Here is the job: the soft handle of a three-pole DIN plug, on the cord of a nail drill. Users push the plug in and pull it out by this part, and the cord bends behind it all day.

Measure from the handle's front face.
- The plug's metal shell is 13.2 mm across and reaches 10 mm in. A key on the shell shows which way it enters the socket, so mark that side.
- A metal shield, 14.0 mm across, covers 7 to 24 mm, narrows to 4.3 mm at 28 mm and ends at 31 mm. It has two opposite dents, 1 mm deep, at 19 mm.
- From there the 3.5 mm cord runs on.

The cord may be pulled with 30 N and twisted with 0.1 N m. At assembly the finished plug must pass through a 17.8 mm hole. Skin oil and alcohol reach it. 20,000 a year.

The 17.8 mm hole sets the diameter. At 17.5 mm the grip passes, and leaves 1.75 mm of material over the shield. Ahead of the shield it steps down to 16 mm.

It is TPE, injection moulded straight over the shell, shield and cord. The plastic flows into the shield's two dents, which lock the grip against both pull and twist without relying on adhesion. Three round grooves, 12 to 16 mm from the front, help the fingers. A small triangle pressed into the front collar marks the key.

Behind the shield the tail thins from about 10 to 5.7 mm and ends at 46.5 mm. Six slots on each side, 1 mm wide and 2 mm apart, leave a 1 mm spine above and below the cord, so the bend is spread along the tail. The first slot starts 32.7 mm back, clear of the shield's end. All slots open sideways, along the mould's pull, so the tool needs no slides.

The part in CadQuery (millimetres):

```python
"""Plug grip."""

import cadquery as cq

GROOVE_R, GROOVE_DEEP = 0.5, 0.25
CORD_D = 3.5
SLOTS, SLOT_W, SLOT_PITCH, SPINE = 6, 1, 2, 1
GRIP_SLOT = 33.2
GRIP_D, GRIP_L, GRIP_COLLAR, GRIP_STEP = 17.5, 46.5, 16, 6.5
GRIP_GROOVES, GRIP_FIRST, GRIP_PITCH = 3, 12, 2
SHELL_D = 13.2
SHELL_WALL = 0.4
SHELL_IN = 10
SHIELD_FROM, SHIELD_TO, DENT_AT, DENT_R, DENT_DEEP = 7, 24, 19, 3, 1  # two dents lock the grip on the shield
GRIP_OUTLINE = [(GRIP_COLLAR + 0.4, 0), (GRIP_COLLAR + 0.4, 0.8), (GRIP_COLLAR, 1.5), (GRIP_COLLAR, GRIP_STEP), (GRIP_D, GRIP_STEP + 0.3), (GRIP_D, 24.5),
                (13.5, 29, 5), (11, 29.6), (7.2, 37, -20), (5.7, GRIP_L, -80)]
SHIELD_ROOM = [(SHELL_D, SHIELD_FROM), (SHELL_D, SHIELD_TO), (CORD_D, SHIELD_TO + 4), (CORD_D, SHIELD_TO + 7)]  # its neck is crimped on the cord


def half(outline):
    """The half section between an outline and the axis."""
    points = [(d / 2, -depth) for d, depth, *_ in outline]
    section = cq.Workplane("XZ").moveTo(*points[0])
    for point, (_, _, *radius) in zip(points[1:], outline[1:]):
        section = section.radiusArc(point, *radius) if radius else section.lineTo(*point)
    return section.lineTo(0, points[-1][1]).lineTo(0, points[0][1]).close()


def rod(d, start, end):
    return cq.Workplane("XY", origin=(0, 0, -start)).circle(d / 2).extrude(start - end)


def cove(d, depth):
    """A round grip groove in a face of diameter d."""
    return (
        cq.Workplane("XZ")
        .moveTo(d / 2 - GROOVE_DEEP + GROOVE_R, -depth)
        .circle(GROOVE_R)
        .revolve(360, (0, 0, 0), (0, 1, 0))
    )


def flex_slots(first):
    """Slots on both sides of a spine, which let a tail bend."""
    return (
        cq.Workplane("XZ")
        .pushPoints([(side * (SPINE + GRIP_D) / 2, -first - i * SLOT_PITCH) for side in (-1, 1) for i in range(SLOTS)])
        .rect(GRIP_D, SLOT_W)
        .extrude(GRIP_D / 2, both=True)
    )


def shield_body(wall):
    """The room in the plug's shield, with so much wall round it."""
    body = half([(d + 2 * wall, depth) for d, depth in SHIELD_ROOM]).revolve(360, (0, 0, 0), (0, 1, 0))
    dents = (
        cq.Workplane("XZ")
        .pushPoints([(side * (SHELL_D / 2 + DENT_R - DENT_DEEP), -DENT_AT) for side in (-1, 1)])
        .circle(DENT_R - wall)
        .extrude(GRIP_D / 2, both=True)
    )
    return body.cut(dents)


grip = half(GRIP_OUTLINE).revolve(360, (0, 0, 0), (0, 1, 0))
for i in range(GRIP_GROOVES):
    grip = grip.cut(cove(GRIP_D - 0.3, GRIP_FIRST + i * GRIP_PITCH))
grip = (
    grip.cut(rod(SHELL_D, 0, SHELL_IN))
    .cut(shield_body(SHELL_WALL))
    .cut(rod(CORD_D, 0, GRIP_L))
    .cut(flex_slots(GRIP_SLOT))
)

# arrow over the key
arrow = (
    cq.Workplane(cq.Plane(origin=(GRIP_COLLAR / 2 - 0.5, 0, -GRIP_STEP + 2), xDir=(0, 0, 1), normal=(1, 0, 0)))
    .polygon(3, 4)
    .extrude(1)
)

result = grip.cut(arrow)
```
